This piece joins a small air cylinder to its pivot bracket and holds the cylinder's rear plug in. The origin is the bore's axis on the body's rear face, 28.6 mm wide (y) by 19.05 mm high (z), which it must not overhang.
- Body: 6-32 threads, 8.5 mm deep, at (y, z) = (−10, 5.8) and (10, −5.8).
- Bracket: 1.21 mm sheet, held by 6-32 × 1/4 in screws at (10, 5.8) and (−10, −5.8). They must not touch the body. Its back lies flat and covers |z| < 3.8 mm across the full width, with a 2.7 mm centring hole on the axis.
- Plug: a flange 16.0 mm wide stands 1.4 mm out of the body and pushes with 160 N.
- Pull from the bracket: 250 N at every stroke.
- Screws for the body: 6-32 × 3/8 in, heads 5.74 × 3.5 mm.
- 1,500 a year.

Two screw patterns on opposite diagonals have to meet in one piece, so I mill a plate from aluminium 6061-T6, 25.4 × 19.05 mm.

The bracket's back covers part of the body screws' heads, so these are sunk 3.65 mm, just below the surface. A thickness of 6.35 mm leaves 2.7 mm under each head. It also suits the bracket's screws: they enter 5.1 mm and end 1.2 mm short of the body, in threads tapped right through.

The counterbores are 6.5 mm wide, 10 mm from the centre, so they break out through the plate's sides by about half a millimetre. They are milled while the stock still closes them, and the outline is cut afterwards.

On the body's side a pocket, 16.1 mm wide and 1.5 mm deep, traps the plug's flange with 0.1 mm of play. On the other side a pilot, 2.4 mm wide and 1 mm high, centres the bracket and stays below its surface.

The part in build123d (millimetres):

```python
"""Adapter plate. The face toward the body is z = 0, the bracket's is z = PLATE_T; x is the product's -y, and y its z."""

from build123d import *

INCH = 25.4
NO6 = {"d": 3.51, "pitch": INCH / 32, "drill": 2.7}  # 6-32 UNC
EDGE = 0.3
BODY_H = 3 / 4 * INCH
MOUNT_Y, MOUNT_Z = 10, 5.8  # screw pattern, two holes on a diagonal
BODY_HOLES = [(-MOUNT_Y, MOUNT_Z), (MOUNT_Y, -MOUNT_Z)]
BRACKET_HOLES = [(-y, z) for y, z in BODY_HOLES]
POCKET_D, POCKET_DEPTH = 16.1, 1.5  # in the plate
SCREW_HOLE = 3.8
PLATE_T, PLATE_W, PLATE_H, PLATE_R = INCH / 4, INCH, BODY_H, 0.8
SINK_D, SINK_DEPTH = 6.5, 3.65  # the counterbores open through the plate's sides
BRACKET_PILOT_D, BRACKET_PILOT_H = 2.4, 1  # centres the bracket
UP = (Align.CENTER, Align.CENTER, Align.MIN)

with BuildPart() as plate:
    with BuildSketch():
        RectangleRounded(PLATE_W, PLATE_H, PLATE_R)
    extrude(amount=PLATE_T)
    Cylinder(POCKET_D / 2, POCKET_DEPTH, align=UP, mode=Mode.SUBTRACT)
    with Locations((0, 0, PLATE_T)):
        Cylinder(BRACKET_PILOT_D / 2, BRACKET_PILOT_H, align=UP)
    ends = plate.faces().filter_by(Axis.Z).sort_by(Axis.Z)
    chamfer(ends[0].edges() + ends[-2].outer_wire().edges() + ends[-1].edges(), EDGE)
    with Locations([(-y, z, PLATE_T) for y, z in BODY_HOLES]):
        CounterBoreHole(SCREW_HOLE / 2, SINK_D / 2, SINK_DEPTH)
    with Locations([(-y, z, PLATE_T) for y, z in BRACKET_HOLES]):
        Hole(NO6["d"] / 2)

result = plate.part
```
